Inside each track of a small robot, pairs of rollers press the belt to the ground. Please design the axle that joins two of them.

It passes through an acetal keel, 14 mm thick, with an 8.1 mm hole, and turns in it together with its rollers. The rollers are acetal, 28 mm in diameter and 12 mm wide. Each has a seat 8 mm wide and 4 mm deep on its inner face, and a countersunk 4.5 mm hole through the rest. Each must run 0.5 mm clear of the keel.

On a stair edge one axle may carry half the loaded robot, 140 N, in mud and water. We need 1,200 a year.

With 1,200 a year this should be a part that a lathe drops from the bar ready for anodising: turned, parted off and tapped through.

The length sets the running gap. The keel is 14 mm, the gaps are 0.5 mm each and the two seats 4 mm each, which makes 23 mm. The rollers are then drawn against the axle's ends and can't pinch the keel. An M4 thread right through takes a countersunk screw from each side.

A diameter of 7.9 mm leaves 0.2 mm of play in the keel. The 140 N press on the acetal with 140 / (7.9 × 14) = 1.3 MPa. Bending in the middle is 70 N × 10 mm = 700 Nmm, or about 16 MPa around the thread. 7075 carries that easily and is light, which counts with twenty in each robot. Left bare it would pit in wet mud, and a pitted axle wears the keel's hole, so the axles must be anodised, 10 µm thick. That adds only about 0.01 mm to the diameter. Chamfers of 0.5 mm lead it into keel and rollers.

The model, in build123d:

```python
"""Roller axle."""

from math import acos, dist, sin, tan
from build123d import *

CUT = Mode.SUBTRACT
ADD = Mode.ADD
LEAD = -0.5  # third value of a corner: a radius, or if negative a chamfer; this one is the usual lead-in
ROLLER_AXLE = [(0, -11.5), (7.9, -11.5, LEAD), (7.9, 11.5, LEAD), (0, 11.5)]


def segments(points):
    """The lines (a, b) and arcs (a, middle, b) of a closed outline whose corners carry a radius or a chamfer."""
    ends = []
    for k, (x, y, *edge) in enumerate(points):
        if not edge:
            ends.append([(x, y)])
            continue
        corner, size = Vector(x, y), edge[0]
        back, on = ((Vector(*q[:2]) - corner).normalized() for q in (points[k - 1], points[(k + 1) % len(points)]))
        half = acos(back.dot(on)) / 2
        reach = size / tan(half) if size > 0 else -size
        crown = [corner + (back + on).normalized() * (size / sin(half) - size)] if size > 0 else []
        ends.append([(p.X, p.Y) for p in (corner + back * reach, *crown, corner + on * reach)])
    out = []
    for here, following in zip(ends, ends[1:] + ends[:1]):
        out += [tuple(here)] * (len(here) > 1) + [(here[-1], following[0])] * (dist(here[-1], following[0]) > 1e-6)
    return out


def face_of(parts):
    face = Face(Wire([Edge.make_line(*s) if len(s) == 2 else Edge.make_three_point_arc(*s) for s in parts]))
    return face if face.normal_at().Z > 0 else -face


def outline(*points):
    return face_of(segments(points))


def disc(d, at=(0, 0)):
    return Pos(*at) * Face(Wire.make_circle(d / 2))


def pad(sketch, z0, z1, plane=Plane.XY, mode=ADD):
    """Extrudes one or several sketches between two heights over a plane."""
    sketches = sketch if isinstance(sketch, list) else [sketch]
    extrude([plane.offset(z0).location * f for s in sketches for f in s.faces()], z1 - z0, dir=plane.z_dir, mode=mode)


def pocket(sketch, z0, z1, plane=Plane.XY):
    pad(sketch, z0, z1, plane, CUT)


def turned(profile, at=((0, 0),), plane=Plane.XY, mode=ADD):
    """Revolves a profile of (diameter, z, edge) about the plane's normal at each point."""
    body = Solid.revolve(Plane.XZ.location * outline(*[(d / 2, *rest) for d, *rest in profile]), 360, Axis.Z)
    add([plane.location * Pos(*p) * body for p in at], mode=mode)


def hole(d, z0, z1, at=((0, 0),), plane=Plane.XY):
    pocket([disc(d, p) for p in at], z0, z1, plane)


with BuildPart() as p:
    turned(ROLLER_AXLE)
    hole(4, -11.5, 11.5)

result = p.part
```
